- Running surface of a roller in a Mecanum wheel. Eight rollers at 45° together form a wheel 450 mm across; each roller's axis passes 175 mm from the wheel's.
- Datum: roller middle, z along its axis.
- Steel core, primed for bonding: radius 23 mm up to z = ±30, tapering to 21.5 mm at ±90, then straight to its ends at ±121.75.
- Radial load: 18 kN on one roller, 28 kN in shocks. Push along the roller: 2.8 kN, peak 5.7 kN.
- Neighbouring rollers take over from each other near the ends.
- Dry concrete, under 30 m/min, 5 to 40 °C.
- 768 a year, plus spares.

A wheel radius of 225 mm less 175 mm fixes the crown at 50 mm radius, which leaves 27 mm of tread over the core. Ordinary rubber would sink too far under 18 kN, so the tread is polyurethane of 95 Shore A. Its contact pressure is high even so, and it counts as a wear part.

The profile falls to 39.5 mm at z = ±90 and 29 mm at ±120. A true wheel circle would ask for about 32 mm at the ends. Staying inside it spares the thin edges, 7.5 mm thick, when the next roller takes over. The edges are rounded to 2 mm.

The tread is moulded and cured on its core. Over about 33,500 mm² of bond, the peak push makes only 0.17 MPa of shear, and the core's two tapers key it as well. The tread ends 1.75 mm short of the core at each end, so the mould can centre the bare steel.

The model, in OpenSCAD:

```openscad
// Roller tread.

$fn = 96;

WHEEL_R = 225;
ROLLER_CIRCLE = 175;  // the largest rollers that pass each other
TREAD_HALF = 120;
ROLLER_R = WHEEL_R - ROLLER_CIRCLE;
TREAD_CROWN = [39.5, 90];  // the ends fall away inside the wheel's circle, so it sinks evenly and their edges are spared
TREAD_END_R = 29;
TREAD_EDGE = 2;
LUG_IN = 126;
CORE_R = 23;
CORE_END_R = 21.5;
CORE_TAPER = [30, 90];
THRUST_T = 2;
DISC_T = 2;
END_PLAY = 0.5;
ROLLER_HALF = LUG_IN - DISC_T - END_PLAY / 2 - THRUST_T;
ARC_STEPS = 32;

function arc(centre, r, from, to, first = 0) = [
    for (i = [first:ARC_STEPS])
        let (a = from + (to - from) * i / ARC_STEPS)
        centre + r * [cos(a), sin(a)]
];

// The same points below the middle, in reverse order.
function mirrored(points) = [
    for (i = [len(points) - 1:-1:0]) [points[i][0], -points[i][1]]
];

// Half of the core's section, without its bore. Each end stays bare, and centres it in the tread's mould.
module core_outline() {
    half = [
        [CORE_R, CORE_TAPER[0]],
        [CORE_END_R, CORE_TAPER[1]],
        [CORE_END_R, ROLLER_HALF],
        [0, ROLLER_HALF]
    ];
    polygon(concat(half, mirrored(half)));
}

module tread_outline() {
    // The crown passes through its two ends and the full radius at the middle.
    rise = ROLLER_R - TREAD_CROWN[0];
    crown_r = (pow(TREAD_CROWN[1], 2) + pow(rise, 2)) / (2 * rise);
    crown_a = asin(TREAD_CROWN[1] / crown_r);
    crown = arc([ROLLER_R - crown_r, 0], crown_r, -crown_a, crown_a);

    // Each end's arc leaves the crown at a tangent.
    normal = [cos(crown_a), sin(crown_a)];
    chord = [TREAD_END_R, TREAD_HALF] - TREAD_CROWN;
    end_r = -(chord * chord) / (2 * chord * normal);
    end_c = TREAD_CROWN - end_r * normal;

    // The edge's fillet touches the end's arc and its flat face.
    edge_y = TREAD_HALF - TREAD_EDGE;
    edge_a = asin((edge_y - end_c[1]) / (end_r - TREAD_EDGE));
    edge_c = [end_c[0] + (end_r - TREAD_EDGE) * cos(edge_a), edge_y];

    end = concat(
        arc(end_c, end_r, crown_a, edge_a, first = 1),
        arc(edge_c, TREAD_EDGE, edge_a, 90, first = 1),
        [[0, TREAD_HALF]]
    );
    polygon(concat(crown, end, mirrored(end)));
}

difference() {
    rotate_extrude() tread_outline();
    rotate_extrude() core_outline();
}
```
